The shoulder's roll drive turns this piece, which carries the next drive and the whole arm. Datum: centre of the shoulder, x forward, z up, mm.

Roll output: a 30 mm flange at x=-56 facing forward, with four M3 threads and three steel dowels, 3 across and 5 long, on a 22 circle: the dowels above, below and to the left of the axis, the threads at 45° between. The fixed foot round it has a 36.4 bore and ends at x=-52.

Arm drive: a 46 mm square case with 5 mm chamfered corners, centred at x=-12, its underside at z=-15. There it has M3 threads on a 36 square and a 36 mm spigot, 2 deep. Its output dowels, 25 across in all, reach z=-23. It slides in from the front, raised 3.5, because a cap is already on it. The cap closes round this piece: its side wall stands 24.3 from the middle, on the left or the right by arm, its floor begins at x=12.3, and its back is open only below z=0.

The upper arm turns below z=-30, on a 34 mm hub that reaches up to the drive's flange at z=-18. Either drive can stall at 4.1 N m. Make ten a year.

Stall torque can come from either drive, so the load crosses this piece in every direction. Filament layers would be a weak plane. It is sintered in PA12, hub down.

A 34 mm hub passes through the foot's bore and widens to a 56 mm disc, 2 mm clear of the foot. The dowel holes are 2.9 mm, tight on 3 mm pins, so there is no play. With no dowel on the right, the load centres 3.7 mm off the axis, and the upper and lower dowels take most: 4.1 × 0.0116 / (2 × 0.0116² + 0.0073²) = 147 N each.

The shelf under the arm drive is 48 mm wide. It is 12 mm thick at the root and thins to 6 mm in front, where less load is left. Its underside at z=-27 clears the upper arm by 3 mm. The root also rises round the drive's rear corners. I estimate 14 MPa at stall, still to be tested.

A 36.4 mm bore takes the spigot and lets the arm's hub through. From it a 26 mm gap runs out through the front, so the dowels can pass as the drive slides in.

The part in CadQuery (millimetres):

```python
"""Shoulder yoke."""

import cadquery as cq

GAP = 0.3  # a side, round the arm drive's case
FIT = 0.2  # a side, round a bought part in a printed hole
GLUE = 0.1  # screw holes are cut so far past a face
LEAD = 0.5  # lead-in chamfers
CLEAR = {2: 2.3, 2.2: 2.5, 2.5: 2.9, 2.9: 3.2, 3: 3.4, 5: 5.5}  # clearance holes
HEAD_ROOM = {2: 4.4, 2.2: 4.8, 2.5: 5.1, 2.9: 6.1, 3: 6.3}  # counterbores
GRIP = 4  # plastic under the head of an M2.5 x 8 or M3 x 10
HUB_GRIP = 7
ACTUATOR_W = 46
ACTUATOR_CORNER = 5
ACTUATOR_PILOT = (36, 2)
ACTUATOR_HOLES = 36
FLANGE_PROUD = 3
FLANGE_PCD = 22
DOWEL_H = 5
HUB_D, DOWEL_HOLE = 34, 2.9  # a printed hub, tight on the dowels
ROLL_FLANGE_X = -56
YOKE_X, YOKE_R, YOKE_T, YOKE_SHELF = (-50, -40), 28, 6, 48
YOKE_HAUNCH, YOKE_TAPER, YOKE_ROOT = 12, (-22, 1), (-31.5, -2)  # the shelf is so thick at its root, and thins from x to x; the root's front and top
TWIST_X, TWIST_FLANGE_Z = -12, -18  # the arm drive (twist) lies behind the centre of the shoulder
DOWEL_WAY = 26
FAR = 400

ROLL_SERVO = cq.Plane(origin=(ROLL_FLANGE_X, 0, 0), xDir=(0, 0, -1), normal=(1, 0, 0))
TWIST_SERVO = cq.Plane(origin=(TWIST_X, 0, TWIST_FLANGE_Z), xDir=(-1, 0, 0), normal=(0, 0, -1))


def block(xs, ys, zs):
    """A box between two values on each axis."""
    size = [b - a for a, b in (xs, ys, zs)]
    return cq.Workplane("XY").box(*size, centered=False).translate((xs[0], ys[0], zs[0]))


def turned(places, profile):
    """A solid of revolution at each place, from (diameter, z) corners."""
    points = [(0, profile[0][1]), *((d / 2, z) for d, z in profile), (0, profile[-1][1])]
    tool = cq.Workplane("XZ").polyline(points).close().revolve(360, (0, 0), (0, 1)).val()
    return places.eachpoint(lambda place: tool.moved(place), useLocalCoordinates=True)


def screw_holes(places, size, grip, above):
    """Clearance holes under the heads at places, with a counterbore that reaches so far above them."""
    return turned(
        places,
        [(CLEAR[size], -grip - GLUE), (CLEAR[size], 0), (HEAD_ROOM[size], 0), (HEAD_ROOM[size], above)],
    )


top, half = TWIST_FLANGE_Z + FLANGE_PROUD, YOKE_SHELF / 2
low, front = top - YOKE_HAUNCH, TWIST_X + half

yoke = (
    cq.Workplane("YZ", origin=(YOKE_X[0], 0, 0))
    .circle(YOKE_R)
    .extrude(YOKE_X[1] - YOKE_X[0])
    .faces("<X")
    .edges()
    .fillet(3)
)
hub = turned(cq.Workplane(ROLL_SERVO), [(HUB_D - 2 * LEAD, 0), (HUB_D, LEAD), (HUB_D, HUB_GRIP)])

# the root reaches round the actuator's rear corners
room = (
    cq.Workplane("XY", origin=(TWIST_X, 0, top))
    .rect(ACTUATOR_W + 2 * GAP, ACTUATOR_W + 2 * GAP)
    .extrude(FAR)
    .edges("|Z")
    .chamfer(ACTUATOR_CORNER)
)
taper = (
    cq.Workplane("XZ")
    .polyline([(YOKE_TAPER[0], low), (front, low), (front, top - YOKE_T), (YOKE_TAPER[1], top - YOKE_T)])
    .close()
    .extrude(FAR, both=True)
)

# it carries the twist actuator, and with it the whole arm
shelf = (
    block((YOKE_X[0] + 4, front), (-half, half), (low, YOKE_ROOT[1]))
    .edges("|X")
    .fillet(2.5)
    .faces("<X")
    .edges()
    .chamfer(2)
    .cut(room)
    .cut(block((YOKE_ROOT[0], FAR), (-FAR / 2, FAR / 2), (top, FAR)))
    .cut(taper)
    .edges("|Z")
    .edges(">X")
    .fillet(YOKE_T)
    .cut(block((TWIST_X, FAR), (-DOWEL_WAY / 2, DOWEL_WAY / 2), (low, top)))
)
yoke = yoke.union(hub).union(shelf)

# a hub's seat on an actuator's flange: three dowel holes and four screw holes
dowels = cq.Workplane(ROLL_SERVO).polarArray(FLANGE_PCD / 2, 0, 180, 3)
hub_screws = cq.Workplane(ROLL_SERVO).workplane(offset=HUB_GRIP).polarArray(FLANGE_PCD / 2, 45, 360, 4)
yoke = yoke.cut(
    turned(dowels, [(DOWEL_HOLE + 2 * LEAD, 0), (DOWEL_HOLE, LEAD), (DOWEL_HOLE, DOWEL_H + 1)])
).cut(screw_holes(hub_screws, 3, HUB_GRIP, TWIST_X - ROLL_FLANGE_X - HUB_GRIP))

# the bore for the actuator's spigot, which the hub passes too, and four screw holes
d = ACTUATOR_PILOT[0] + 2 * FIT
spigot = cq.Workplane(TWIST_SERVO).workplane(offset=-FLANGE_PROUD)
case_screws = (
    cq.Workplane(TWIST_SERVO)
    .workplane(offset=GRIP - FLANGE_PROUD)
    .rarray(ACTUATOR_HOLES, ACTUATOR_HOLES, 2, 2)
)
yoke = yoke.cut(
    turned(spigot, [(d + 2 * LEAD, 0), (d, LEAD), (d, YOKE_HAUNCH - LEAD), (d + 2 * LEAD, YOKE_HAUNCH)])
).cut(screw_holes(case_screws, 3, GRIP, YOKE_HAUNCH - GRIP + GLUE))

result = yoke
```
